Between a small robot arm and the steel deck of its cell lies a mounting piece. It locates the arm and lets its first motor out downward.

Datum: the arm's upright axis, X forward.

- Arm's base above: foot 160 mm square, its rear box reaching X −155; four M8 screws from above on a 138 mm square; two 6 mm dowels at (50, ±72), 8 mm of each in this part, fixed here.
- Deck below, 15 mm thick: M8 threads at X −125 and 20, Y ±68; two fixed 6 mm dowels, 8 mm proud, at (−100, −68) and (−10, 68).
- Deck opening, to be kept free: 180 x 94 mm, corners 12 mm, centred at (−41, 0).
- Tipping moment: 178 N m.
- 120 a year.

Two dowel patterns must stand true to each other, so the piece is milled from 6061. It is a frame of 242 x 164 x 15 mm round an opening equal to the deck's.

The arm's screws enter four through M8 threads. Tipping loads each by 178 / (2 x 0.138) = 645 N, which is little for M8.

The deck screws go in first, and the front pair lies under the arm's foot. Their heads are therefore sunk in 14.5 mm counterbores, 8.5 mm deep, which leaves 6.5 mm under the head.

On top, both dowel holes are reamed 0.02 mm under size to hold their pins. Underneath, one deck dowel enters a round hole and the other a slot that points at it, so the distance between the pins need not be exact. All the dowel seats are blind, 9 mm deep, and the 15 mm thickness leaves a floor behind each.

The model, in OpenSCAD:

```openscad
// Riser.

$fn = 96;

RISER_T = 15;
BASE_BOLTS = 69;
BASE_DOWELS = [[50, -72], [50, 72]];
RISER = [-160, 82, -82, 82];
RISER_SCREWS = [for (x = [-125, 20], y = [-68, 68]) [x, y]];
RISER_DOWELS = [[-100, -68], [-10, 68]];
HATCH_X = -41;
HATCH_SIZE = [180, 94];  // through riser and deck, to change the arm's first motor and its belt from below
CORNER_R = 12;

BOLT_D = 8;
SCREW_CLEARANCE = 9;
SCREW_SEAT_D = 14.5;
SCREW_SEAT_DEPTH = 8.5;
DOWEL_D = 6;
DOWEL_DEPTH = 9;

POINT = tan(20) / 2;  // of a 140 degree drill, for each mm of diameter
PLAY = 0.04;
TIGHT = 0.02;
SLOT_RUN = 1;  // between the centres of its round ends
eps = 0.01;

// A rounded rectangle.
module corners(x0, x1, y0, y1, r) {
    translate([x0 + r, y0 + r])
        offset(r = r)
            square([x1 - x0 - 2 * r, y1 - y0 - 2 * r]);
}

// A hole down from z = 0 that is drilled, then reamed to depth.
module reamed(d, depth, beyond = 0.6) {  // beyond: how much deeper the drill goes
    core = round(10 * (d - 0.2)) / 10;
    deep = depth + beyond;
    rotate_extrude()
        polygon([
            [0, -deep - POINT * core],
            [core / 2, -deep],
            [core / 2, -depth],
            [d / 2, -depth],
            [d / 2, eps],
            [0, eps]
        ]);
}

// The seat of a dowel that only clocks a piece: it points at the pin or pilot that centres it, so their distance is free.
module dowel_slot(spot, centre, d, depth) {
    angle = atan2(spot[1] - centre[1], spot[0] - centre[0]);
    translate([spot[0], spot[1], -eps])
        rotate([0, 0, angle])
            linear_extrude(depth + eps)
                hull()
                    for (x = [-SLOT_RUN / 2, SLOT_RUN / 2])
                        translate([x, 0])
                            circle(d = d + PLAY);
}

difference() {
    translate([0, 0, -RISER_T])
        linear_extrude(RISER_T)
            difference() {
                corners(RISER[0], RISER[1], RISER[2], RISER[3], CORNER_R);

                translate([HATCH_X, 0])
                    corners(-HATCH_SIZE[0] / 2, HATCH_SIZE[0] / 2, -HATCH_SIZE[1] / 2, HATCH_SIZE[1] / 2, CORNER_R);

                for (x = [-BASE_BOLTS, BASE_BOLTS], y = [-BASE_BOLTS, BASE_BOLTS])
                    translate([x, y])
                        circle(d = BOLT_D);

                for (p = RISER_SCREWS)
                    translate(p)
                        circle(d = SCREW_CLEARANCE);
            }

    for (p = BASE_DOWELS)
        translate([p[0], p[1], 0])
            reamed(DOWEL_D - TIGHT, DOWEL_DEPTH);

    // The seats for a pair of dowels, in the underside.
    translate([0, 0, -RISER_T]) {
        translate([RISER_DOWELS[0][0], RISER_DOWELS[0][1], 0])
            rotate([180, 0, 0])
                reamed(DOWEL_D, DOWEL_DEPTH);
        dowel_slot(RISER_DOWELS[1], RISER_DOWELS[0], DOWEL_D, DOWEL_DEPTH);
    }

    for (p = RISER_SCREWS)
        translate([p[0], p[1], -SCREW_SEAT_DEPTH])
            cylinder(d = SCREW_SEAT_D, h = SCREW_SEAT_DEPTH + eps);
}
```
